A concrete pole has a steel earth outlet cast into its head. This part connects the outlet to an earthed steel tie lower down. Sizes count from the pole's axis and its top.

- Outlet: an upright steel rod of 12.7 mm, 32 mm to the front and 50 mm to the outer side. It rises 140 mm above the top.
- Tie: a steel angle across the pole's front. Its upright leg has its inner face 84 mm in front of the axis, reaches from 290 to 341 mm below the top, and ends 200 mm to the outer side.
- Keep clear of an M16 stud that runs front to back, 105 mm to the outer side and 318 mm below the top.
- Keep clear of a second tie, the mirror image of the first, across the pole's back.
- Poles vary as cast and may not be drilled.
- It carries current only in a fault, and no mechanical load.
- Outdoors; 200 a year.

Both ends meet plain steel, so a mild steel rod can be welded directly to each, with no lugs or bolts to loosen. The joints are painted afterwards.

- **Laps.** Each end has a straight 40 mm. One stands beside the outlet and the other lies along the inner face of the tie, so each lap can be welded along its length.
- **Route.** The rod leaves the pole's head sideways and drops outside the clamping stud, with about 9 mm to spare. It turns back below the rear tie, rises past that tie's lower edge with about 6 mm to spare, and meets the front tie from behind.
- **Free length.** Roughly a metre of rod lies between the laps. It can be sprung a few millimetres to meet an outlet or tie that sits differently on each pole.
- **Diameter, 6.35 mm.** Rod this thin can still be corrected by hand on site, yet it holds its shape without clips on the concrete.

The model, in build123d:

```python
"""Head bond.

The origin lies on the ground, midway between two poles: this pole's axis is at y = -1100 and its top at z = 9000.
+x is the front and -y the outer side. TIE_TOP and face() count heights from the pole's foot, 2000 lower.
"""

from math import radians, sin, tan
from build123d import *

IN = 25.4
GROUND = 2000  # ground level: so much of each pole is buried
POLE_SPAN, POLE_L = 2200, 9000
POLE_YS = (-POLE_SPAN / 2, POLE_SPAN / 2)
POLE_HEAD = 165
POLE_FOOT = 280
POLE_TAPER = (POLE_FOOT - POLE_HEAD) / 2 / (GROUND + POLE_L)
OUTLET_D = IN / 2
OUTLET_AT = (32, -50, 8760)


def face(z):
    """Half the pole's width along x at height z."""
    return POLE_HEAD / 2 + (GROUND + POLE_L - z) * POLE_TAPER


ARM_LEG = 2 * IN
TIE_TOP = GROUND + 8710
BOND_ROD_D, BOND_LAP = IN / 4, 40  # from the pole's earth outlet to the tie, lapped and welded at both ends
HEAD_BOND = [(70, -1215, 9020, 25), (60, -1225, 8800, 300), (35, -1225, 8620, 200), (-20, -1230, 8505, 50), (-115, -1240, 8520, 50), (-75, -1245, 8675, 50)]  # x, y, height, bend
CUT = Mode.SUBTRACT


def course(corners, radii, closed=False):
    """A line through the corners, rounded at each by its radius."""
    stops = []
    for k, (p, r) in enumerate(zip(corners, radii)):
        if not r:
            stops.append([p])
            continue
        back, on = (corners[k - 1] - p).normalized(), (corners[(k + 1) % len(corners)] - p).normalized()
        half = radians(back.get_angle(on)) / 2
        stops.append([p + back * (r / tan(half)), p + (back + on).normalized() * (r / sin(half) - r), p + on * (r / tan(half))])
    edges = []
    for k, stop in enumerate(stops):
        if len(stop) == 3:
            edges.append(Edge.make_three_point_arc(*stop))
        ahead = stops[(k + 1) % len(stops)][0]
        if (closed or k < len(stops) - 1) and (ahead - stop[-1]).length > 1e-6:
            edges.append(Edge.make_line(stop[-1], ahead))
    return Wire(edges)


def route(points):
    """A centre line through (x, y, z); a fourth number is the radius of the bend there."""
    return course([Vector(*p[:3]) for p in points], [sum(p[3:]) for p in points])


def head_bond_line():
    x, y, z = OUTLET_AT[0], POLE_YS[0] + OUTLET_AT[1] - (OUTLET_D + BOND_ROD_D) / 2, POLE_L + 30
    tie, (_, last_y, last_z, _) = face(TIE_TOP - ARM_LEG) - BOND_ROD_D / 2, HEAD_BOND[-1]
    return route([(x, y, z + BOND_LAP + 15), (x, y, z, 15), *HEAD_BOND, (tie, last_y, last_z, 15), (tie, last_y - BOND_LAP - 15, last_z)])


path = head_bond_line()
d = BOND_ROD_D
bore = 0

with BuildPart() as p:
    with BuildSketch(Plane(path @ 0, z_dir=path % 0)):
        Circle(d / 2)
        if bore:
            Circle(bore / 2, mode=CUT)
    sweep(path=path)

result = p.part
```
